- Datum: pivot axis, z 0 on the body's ear, x pointing 38° ahead of the craft's left; angles anticlockwise from above.
- The part holds one rotor and its landing foot on an 86 g quadcopter, and folds back 105°.
- Pivot: 4.2 mm post, 5.8 high, with a 45° root 4.9 across at z 0. A 6 mm screw flange on top must squeeze a 4 × 1 O-ring to 0.8 mm against the arm.
- Stop slot in the ear: radius 4.5 to 7, 2.4 deep, from −53° to 85°.
- A sprung 55° wedge presses on the eye at 218° open, 113° folded.
- Rotor axis: (37.3, −7.3). The motor's collar, 20.6 across from z 5, seats at z 6.5; its 3.4 mm post ends at z −2, with a 1.7 mm screw from below and a 1.2 mm key at 196°.
- Rubber foot: 4.2 mm plug, entering at z −17.2.
- Three 1 mm leads run from motor to body round the pivot. They end in a 6.2 × 5 × 1.5 mm plug, which must first pass out of the pod under the motor.
- Thrust 0.4 N, plus hard landings. 100,000 a year.

Thrust bends the root with only 0.4 N × 38 mm = 15 N·mm, so landings decide the section. I use PA6-GF30 and a beam 10 mm wide and 7 mm deep, cored from below to walls of about 1.25 mm. It runs straight for 21 mm, then bends 24° to the rotor.

The leads lie in one of the cored grooves, where nibs 0.9 mm apart pinch them. At the eye they stack in a ring-shaped race 3.9 mm high, which holds all three and lets them wind round the pivot.

The bore has 0.2 mm of play on the post. The O-ring's seat lies at z 5, 0.8 mm under the flange. A tab spanning 33° runs in the 138° slot, which leaves exactly the 105° of travel. Two notches, 0.7 mm deep, take the wedge.

The leg is a hollow, ribbed taper from 15 to 7.6 mm. Its bore admits the collar's screw and is then closed by the foot.

CAD program (FreeCAD, mm):

```python
"""Front left arm."""

import math
import FreeCAD as App
import Part
from FreeCAD import Vector

SIDES = (1, -1)
DRAFT, FINE_DRAFT = 1, 0.6
REACH = 38
HEADING, BEARING, TRAVEL = -38, -49, 105  # heading of the beam, bearing of the rotor, travel of the fold
ARM_W, ARM_H, ARM_WALL, KNEE, KNEE_R, FLARE = 10, 7, 1.25, 21, 14, 12
EYE_R = 6
POST_H = 5.8
POST_ROOT = 0.3
BORE_D = 4.4
RECESS_D = 6.5
PIVOT_RING_GAP = 0.8
RACE_R, RACE_H = (3.25, 4.65), 3.9  # the leads' way round the pivot
PORT_H, PORT = 3.8, (50, 206)  # their way into the body
GROOVE_END = 6.6  # where they turn off toward the race
GROOVE, POCKET, POCKET_START = (1.9, 3.75), (-3.75, 0.8), 7.6  # across the beam
PLUG_WAY, PLUG_WAY_L = (0.3, 3.75), 12.7  # where the motor's plug is passed out of the pod
PLUG_WAY_Z = -1.5
NIBS, RACE_NIB, NIB_D, NIB_GAP = (9.5, 19), -95, 1.2, 0.9  # they pinch the leads, right up to the pivot
SLOT_X, SLOT_W, WINDOW_Y = (8, 20), 3.9, -1.5
TAB_R, TAB_ANGLES, EAR_H = (4.75, 7), (-53, -20), 2.3  # the fold's stop
NOTCH_DEPTH = 0.7
NOTCH_ANGLE = 55
FOLDED_ANGLE = 90
POD_D, POD_WALL = 15, 1.2
LEG_L, LEG_END_D, LEG_FLATS, LEG_RIB = 17.2, 7.6, (14.4, 6.1), 1.3
HOLLOW_Z, HOLLOW_D, TOWER_D, TOWER_Z, LEG_BORE = -9, 7.7, 5.5, -2, 3.5
POD_CLEAR = 1.9
COLLAR_D = 20.6
COLLAR_Z = 5
COLLAR_SKIRT = 1.5
COLLAR_HEADING = -22  # the collar's heading, from the craft's left; its key lies opposite
KEY_W = 1.2

PIVOT = Vector(0, 0, 0)
UP = Vector(0, 0, 1)


def polar(radius, angle):
    return Vector(radius * math.cos(math.radians(angle)), radius * math.sin(math.radians(angle)), 0)


def lean(height, angle=DRAFT):
    return height * math.tan(math.radians(angle))


# The rotor's axis, seen from the pivot with the beam along x
POD = polar(REACH, BEARING - HEADING)
# The beam's bend, and its length from pivot to rotor
BEYOND = POD - Vector(KNEE, 0, 0)
BEND, LENGTH = math.degrees(math.atan2(BEYOND.y, BEYOND.x)), KNEE + BEYOND.Length


def post(place, d, z0, z1, draft=DRAFT):
    """A round post, or hole: d across at z0, narrowing toward z1."""
    height = abs(z1 - z0)
    return Part.makeCone(d / 2, d / 2 - lean(height, draft), height,
                         Vector(place.x, place.y, z0), Vector(0, 0, 1 if z1 > z0 else -1))


def facet(points):
    return Part.Face(Part.makePolygon([*points, points[0]]))


def normal(start, end):
    """The direction to the left of a line."""
    run = (end - start).normalize()
    return Vector(-run.y, run.x, 0)


def miter(a, b):
    """How a corner moves when its two sides move by 1 along their normals."""
    return (a + b) * (1 / (1 + a.dot(b)))


def wall(points, z0, z1, draft=DRAFT):
    """A drafted block: its counterclockwise polygon lies at z0 and narrows toward z1."""
    inset = lean(abs(z1 - z0), draft)
    foot, top = [], []
    for before, point, after in zip(points[-1:] + points[:-1], points, points[1:] + points[:1]):
        foot.append(point + Vector(0, 0, z0))
        top.append(point + miter(normal(before, point), normal(point, after)) * inset + Vector(0, 0, z1))
    sides = zip(foot, foot[1:] + foot[:1], top[1:] + top[:1], top)
    return Part.makeSolid(Part.makeShell([facet(corners) for corners in (foot, top, *sides)]))


def patch(x0, x1, y0, y1):
    """A rectangle between its edges."""
    return [Vector(x0, y0, 0), Vector(x1, y0, 0), Vector(x1, y1, 0), Vector(x0, y1, 0)]


def turned(points, angle, place=PIVOT):
    """Points turned about the origin, then moved to their place."""
    placement = App.Placement(place, App.Rotation(UP, angle))
    return [placement.multVec(point) for point in points]


def sector(r0, r1, a0, a1, z0, z1, draft=DRAFT):
    """A drafted piece of a ring."""
    wedge = wall([PIVOT] + [polar(4 * r1, angle) for angle in (a0, (a0 + a1) / 2, a1)], z0, z1, draft)
    ring = post(PIVOT, 2 * r1, z0, z1, draft).cut(post(PIVOT, 2 * r0, z0, z1, -draft))
    return ring.common(wedge)


def vee(tip, depth, angle=NOTCH_ANGLE):
    """The blunt wedge of a detent, pointing along +x to its tip."""
    spread = lean(depth, angle / 2)
    return [Vector(tip, -0.15, 0), Vector(tip, 0.15, 0),
            Vector(tip - depth, 0.15 + spread, 0), Vector(tip - depth, -0.15 - spread, 0)]


def along(across, start, end):
    """A line on the beam, parallel to its middle."""

    def point(run):
        if run <= KNEE:
            return Vector(run, across, 0)
        return Vector(KNEE, 0, 0) + polar(run - KNEE, BEND) + polar(across, BEND + 90)

    corner = [Vector(KNEE - lean(across, BEND / 2), across, 0)] if start < KNEE < end else []
    return [point(start), *corner, point(end)]


def lane(edges, start, end):
    return along(edges[0], start, end) + along(edges[1], start, end)[::-1]


def race_entry(radius):
    """The angle at which a lead from the groove's end meets a circle round the pivot. It passes ahead of the pivot."""
    end = Vector(GROOVE_END, sum(GROOVE) / 2, 0)
    return math.degrees(math.atan2(end.y, end.x) - math.acos(radius / end.Length))


def make_beam():
    """The drafted beam with its round eye."""
    flare = math.degrees(math.atan2(ARM_W / 2, FLARE) + math.acos(EYE_R / math.hypot(ARM_W / 2, FLARE)))
    outline = [polar(EYE_R, -flare), *lane((-ARM_W / 2, ARM_W / 2), FLARE, LENGTH - 2), polar(EYE_R, flare)]

    # Each corner: centre, start, inward lean at the start, angle turned
    corners = [(PIVOT, polar(EYE_R, flare), polar(-1, flare), 360 - 2 * flare)]
    for before, corner, after in zip(outline, outline[1:], outline[2:]):
        a, b = normal(before, corner), normal(corner, after)
        if FLARE - 1 < corner.x < KNEE + 2:
            turn = math.degrees(math.atan2(a.cross(b).z, a.dot(b)))
            radius = math.copysign(KNEE_R, turn)
            centre = corner + miter(a, b) * radius
            corners.append((centre, centre - a * radius, a, turn))
        else:
            corners.append((corner, corner, miter(a, b), 0))

    faces, starts, ends = [], [], []
    for centre, start, inward, turn in corners:
        rib = Part.makeLine(start, start + inward * lean(ARM_H) + Vector(0, 0, ARM_H))
        starts.append(rib)
        if turn:
            faces.append(rib.revolve(centre, Vector(0, 0, math.copysign(1, turn)), abs(turn)))
            ends.append(rib.rotated(centre, UP, turn))
        else:
            ends.append(rib)
    for rib, following in zip(ends, starts[1:] + starts[:1]):
        faces.append(facet([v.Point for v in rib.Vertexes + following.Vertexes[::-1]]))

    caps = []
    for z in (0, ARM_H):
        rim = [e for face in faces for e in face.Edges if abs(e.CenterOfMass.z - z) < 0.01]
        caps.append(Part.Face(Part.Wire(Part.sortEdges(rim)[0])))
    beam = Part.makeSolid(Part.makeShell(faces + caps))
    return beam.makeFillet(0.6, [e for e in beam.Edges if e.CenterOfMass.z > ARM_H - 0.01])


def arm_underside():
    """What is cored from below: the leads' groove and race, the pocket of the beam and the well of the pod's screw."""
    deep = GROOVE_END + 1.2
    entry = race_entry(sum(RACE_R) / 2)
    race = post(PIVOT, 2 * RACE_R[1], 0, RACE_H)
    for way in (
        sector(RACE_R[1] - 0.5, EYE_R + 2, *PORT, 0, PORT_H),
        wall(lane(GROOVE, 1.5, deep + 0.5), 0, RACE_H - 0.2),
        wall([Vector(2, 0, 0), polar(RACE_R[1] - 0.1, entry - 10),
              Vector(GROOVE_END + 0.9, GROOVE[0] + 0.5, 0), Vector(2, GROOVE[0] + 0.5, 0)], 0, RACE_H - 0.3),
    ):
        race = race.fuse(way)
    race = race.cut(post(polar(RACE_R[0] + NIB_GAP + NIB_D / 2 + 0.1, RACE_NIB), NIB_D + 0.2, 0, RACE_H + 1, -FINE_DRAFT))
    race = race.cut(post(PIVOT, 2 * RACE_R[0], 0, RACE_H + 1, -DRAFT))

    groove = wall(lane(GROOVE, deep, LENGTH - POD_D / 2 - 0.5), 0, ARM_H - ARM_WALL + 0.02, FINE_DRAFT)
    middle = sum(GROOVE) / 2
    for x in NIBS:
        for side in SIDES:
            groove = groove.cut(post(Vector(x, middle + side * (NIB_GAP + NIB_D) / 2, 0), NIB_D, 0, ARM_H, -FINE_DRAFT))

    cored = race.fuse(groove)
    for hollow in (
        wall(lane(PLUG_WAY, LENGTH - PLUG_WAY_L, LENGTH - POD_D / 2 - 0.1), 0, ARM_H - ARM_WALL + 0.04, FINE_DRAFT),
        wall(lane(POCKET, POCKET_START, LENGTH - PLUG_WAY_L - 1.1), 0, ARM_H - ARM_WALL, FINE_DRAFT),
        wall(lane((POCKET[0], PLUG_WAY[0] - 1.2), LENGTH - PLUG_WAY_L - 2, LENGTH - POD_D / 2 - 0.2),
             0, ARM_H - ARM_WALL - 0.02, FINE_DRAFT),
        post(POD, LEG_BORE + 2 * lean(15, FINE_DRAFT), -LEG_L - 1, TOWER_Z - POD_WALL, FINE_DRAFT),
    ):
        cored = cored.fuse(hollow)
    return cored.removeSplitter()


def pod_hollow():
    """What is cored from above: the leg's hollow, the leads' notch and the collar's keyway."""
    bore = POD_D - 2 * POD_WALL
    hollow = post(POD, bore - 0.3, 0, ARM_H + 1, -0.6)
    hollow = hollow.fuse(Part.makeCone(HOLLOW_D / 2, bore / 2 - 0.15, -HOLLOW_Z, Vector(POD.x, POD.y, HOLLOW_Z)))
    hollow = hollow.cut(post(POD, TOWER_D + 0.15, HOLLOW_Z - 1, TOWER_Z))
    hollow = hollow.fuse(wall(lane((PLUG_WAY[0] - 0.1, PLUG_WAY[1] + 0.15), LENGTH - COLLAR_D / 2 + 0.9, LENGTH - 3.3),
                              ARM_H + 1, PLUG_WAY_Z, FINE_DRAFT))
    keyway = turned(patch(5, POD_D / 2 + 0.5, -KEY_W / 2 - 0.1, KEY_W / 2 + 0.1), COLLAR_HEADING - HEADING + 180, POD)
    return hollow.fuse(wall(keyway, ARM_H + 1, COLLAR_Z)).removeSplitter()


def make_leg():
    """The leg: four flats, each with a rib, cut from a cone."""
    half = LEG_FLATS[0] / 2
    leg = wall(turned(patch(-half, half, -half, half), -HEADING, POD), 0, -LEG_L,
               math.degrees(math.atan2(LEG_FLATS[0] - LEG_FLATS[1], 2 * LEG_L)))
    for turn in (0, 90):
        rib = patch(-POD_D, POD_D, -LEG_RIB / 2 - 0.3, LEG_RIB / 2 + 0.3)
        leg = leg.fuse(wall(turned(rib, turn - HEADING, POD), 0, -LEG_L))
    cone = Part.makeCone(LEG_END_D / 2, POD_D / 2, LEG_L, Vector(POD.x, POD.y, -LEG_L))
    return leg.removeSplitter().common(cone)


def make_front_left_arm():
    arm = make_beam()
    arm = arm.cut(post(POD, COLLAR_D + 0.5, ARM_H + 1, COLLAR_Z - 0.1))
    arm = arm.fuse(post(POD, POD_D, 0, COLLAR_Z + COLLAR_SKIRT, FINE_DRAFT))
    arm = arm.fuse(make_leg()).removeSplitter()
    arm = arm.cut(arm_underside())
    arm = arm.cut(pod_hollow())
    arm = arm.fuse(sector(*TAB_R, *TAB_ANGLES, 0, -EAR_H + 0.2, FINE_DRAFT)).removeSplitter()
    arm = arm.cut(post(POD, POD_CLEAR + 0.05, TOWER_Z, TOWER_Z - 2))
    arm = arm.cut(post(PIVOT, RECESS_D, ARM_H, POST_H - PIVOT_RING_GAP))
    arm = arm.cut(post(PIVOT, BORE_D + lean(POST_H, FINE_DRAFT), 0, POST_H, FINE_DRAFT))
    arm = arm.cut(post(PIVOT, BORE_D + 2 * POST_ROOT + 0.2, 0, POST_ROOT + 0.2, 45))
    for turn, angle in ((0, NOTCH_ANGLE), (TRAVEL, FOLDED_ANGLE)):  # the detent's notches, open and folded
        notch = turned(vee(NOTCH_DEPTH - EYE_R, 1.5, angle), -HEADING - turn)
        arm = arm.cut(wall(notch, ARM_H, -0.1, FINE_DRAFT))
    depth = ARM_WALL + 0.1
    slot = Part.makeBox(SLOT_X[1] - SLOT_X[0], SLOT_W, depth, Vector(SLOT_X[0], WINDOW_Y - SLOT_W / 2, ARM_H - depth))
    slot = slot.makeFillet(0.7, [e for e in slot.Edges if e.BoundBox.ZLength > depth / 2])
    return arm.cut(slot).removeSplitter()


result = make_front_left_arm()
Part.show(result)
```
